The electronics box on top of a field robot needs a front wall that also carries the two barrel bolts holding the box down. From the middle of its lower edge, M5 screws go into the box's frame 128.8 mm to each side at heights of 11 and 117 mm; each bolt plate is centred 97 mm to the side, with its M4 screws 14.5 mm either way from there at a height of 42 mm. The box is 280 mm wide and 127 mm high, and behind the wall the robot's deck has an upstand against rain, 14 mm high and 212 mm wide, centred on the wall. A compass sits in the box about 120 mm behind the wall. If people lift the robot by this box, each bolt pulls with about 70 N; one wall a year, outdoors.

Between the corner posts nothing backs this wall, and the bolts pull on it there. Folded edges would stiffen it, but a flat sheet is simpler to fit against the posts. I therefore use steel, which at the same thickness is about three times as stiff as aluminium. DX51D comes galvanised, so it needs no further coating for wet use. Steel also disturbs the compass, which must therefore be calibrated with this wall in place.

It is laser cut from 1.2 mm sheet to 280 x 127 mm, with 2 mm corner radii and no bends. Four 5.5 mm holes take the frame screws. Four 5.4 mm holes take clinch nuts for the bolt plates, so their screws can be driven from outside with the box closed.

The lower edge stands on two feet, 40 mm wide, and is cut 8 mm high between them. Feet of 23 mm would cover the corner posts, but the gap would then be 234 mm wide and the upstand behind is 212 mm, so 11 mm at each end would lie open and rain could run in past it. Feet of 40 mm narrow the gap to 200 mm, or 204 mm at the deck where their corners are rounded, so that the 14 mm high upstand overlaps it by 4 mm at each end; any sealant on the deck under them must be wiped flush.

CAD program (build123d, mm):

```python
"""Box front, drawn lying flat: origin amid the lower edge, x to the robot's left, y up the wall, z outward."""

from build123d import *

Z = Vector(0, 0, 1)
SIDES = (1, -1)  # left, right
SHEET = 1.2
CHEEK_T = 3
CLEAR = {3: 3.4, 4: 4.5, 5: 5.5, 6: 6.6}  # ISO 273 medium
BAR = 20
HALF = BAR / 2
SIDE = 140
DECK = 251
BOX_TOP = 378
BOX_H = BOX_TOP - DECK
BOX_X = SIDE - SHEET - HALF
BOX_LOW_SCREW = 11
BOX_FOOT_W = 40  # keeps the gap between the feet narrower than the deck's upstand, 212
BOX_RELIEF = 8
LATCH_X = 97
LATCH_Z = 278
LATCH_HOLES = (14.5, 15)
CLINCH_HOLE = 5.4


def seat(point, way, along=None):
    """A place at point whose z points along way."""
    return Location(Plane(origin=point, z_dir=way, x_dir=along))


def pierce(d, points, way=Z):
    """Holes through a sheet at these points."""
    with Locations(*[seat(p, way) for p in points]):
        Cylinder(d / 2, 2 * CHEEK_T + 1, mode=Mode.SUBTRACT)


BOX_CORNER_SCREWS = [(s * BOX_X, z) for s in SIDES for z in (BOX_LOW_SCREW, BOX_H - HALF)]
LATCH_SCREWS = [(s * LATCH_X + t * LATCH_HOLES[0], LATCH_Z + LATCH_HOLES[1] - DECK) for s in SIDES for t in SIDES]

with BuildPart() as front:
    with BuildSketch() as outline:
        Rectangle(2 * SIDE, BOX_H, align=(Align.CENTER, Align.MIN))
        Rectangle(2 * (SIDE - BOX_FOOT_W), 2 * BOX_RELIEF, mode=Mode.SUBTRACT)
        fillet(outline.vertices(), 2)
    extrude(amount=SHEET)
    pierce(CLEAR[5], BOX_CORNER_SCREWS)
    pierce(CLINCH_HOLE, LATCH_SCREWS)

result = front.part
```
